Design the upper deck of a small electronics rack: it carries two circuit boards, a modem and a radio receiver over the power electronics of a survey boat. It rests on four pillars with M4 threads, 232 mm apart lengthwise and 124 mm across; their centre is the datum. The boards are centred 60 mm forward and 42 mm to each side, with M3 holes on 78 x 54 mm. The modem sits 68 mm aft and 50 mm to port, with two M4 screws 77 mm apart lengthwise. The receiver sits 64 mm aft and 42 mm to starboard, its screws 55 mm apart. Leads come up from below between 2 mm forward and 10 mm aft of the datum, up to 60 mm to either side. It must pass a hatch 264 x 296 mm. The modem weighs 90 g and the rest less. 25 a year.

The load is a few hundred grams, so a flat plate is enough, and all the work is in where its holes go. A laser cuts them in one pass from 3 mm 5052-H32, which is then deburred and anodised.

The plate is 256 x 176 mm with 14 mm corners. That leaves 12 mm beyond the pillar screws at each end and goes through the hatch flat.

Nobody can hold a nut underneath once the shelf is in place. The modem and receiver holes are therefore 5.4 mm, for clinch nuts pressed in beforehand, and the boards' eight holes are 4.2 mm, for pressed standoffs. The pillars get plain 4.5 mm clearance holes.

A slot 26 mm long and 150 mm wide runs across the middle, between the boards and the radios, and lets the leads rise straight to their plugs.

CAD program (CadQuery, mm):

```python
"""Aft shelf. x points aft, y to starboard, z up from its underside.
x is measured in the boat's bay: the datum, midway between the pillars, lies at x = 290, y = 0."""

import cadquery as cq

PORT, STARBOARD = -1, 1
FIXING_X, FIXING_Y = (174, 406), 62
SHELF = 3
PLATE = (162, 418, 88)  # x, x, half width
SHELF_SLOT = (294, 26, 150)  # x, length, width

# Bought boxes with an ear at each end: (x, y), size
UNITS = {
    "Modem": ((358, -50), (66, 54, 18)),
    "Receiver": ((354, 42), (44, 30, 14)),
}
BOARD_HOLE = (39, 27)
BOARD_AT = {"Power board": (230, -42), "Helm board": (230, 42)}
SIDES = (PORT, STARBOARD)


def unit_bolts():
    """In the bay, on the plate's top."""
    return [(x + way * (size[0] / 2 + 5.5), y) for (x, y), size in UNITS.values() for way in (-1, 1)]


def fixings():
    return [(x, side * FIXING_Y) for x in FIXING_X for side in SIDES]


def corners(x, y):
    return [(a * x, b * y) for a in (-1, 1) for b in (-1, 1)]


BOARD_BOLTS = [(x + a, y + b) for x, y in BOARD_AT.values() for a, b in corners(*BOARD_HOLE)]


def plate_holes():
    """Spots and diameter of each set of holes in the shelf."""
    return [(fixings(), 4.5), (unit_bolts(), 5.4), (BOARD_BOLTS, 4.2)]


fore, aft, half = PLATE
plate = (
    cq.Workplane("XY")
    .center((fore + aft) / 2, 0)
    .rect(aft - fore, 2 * half)
    .extrude(SHELF)
    .edges("|Z")
    .fillet(14)
)
slot = (
    cq.Workplane("XY")
    .center(SHELF_SLOT[0], 0)
    .rect(*SHELF_SLOT[1:])
    .extrude(SHELF)
    .edges("|Z")
    .fillet(10)
)
plate = plate.cut(slot)
for spots, d in plate_holes():
    plate = plate.cut(cq.Workplane("XY").pushPoints(spots).circle(d / 2).extrude(SHELF))

result = plate
```
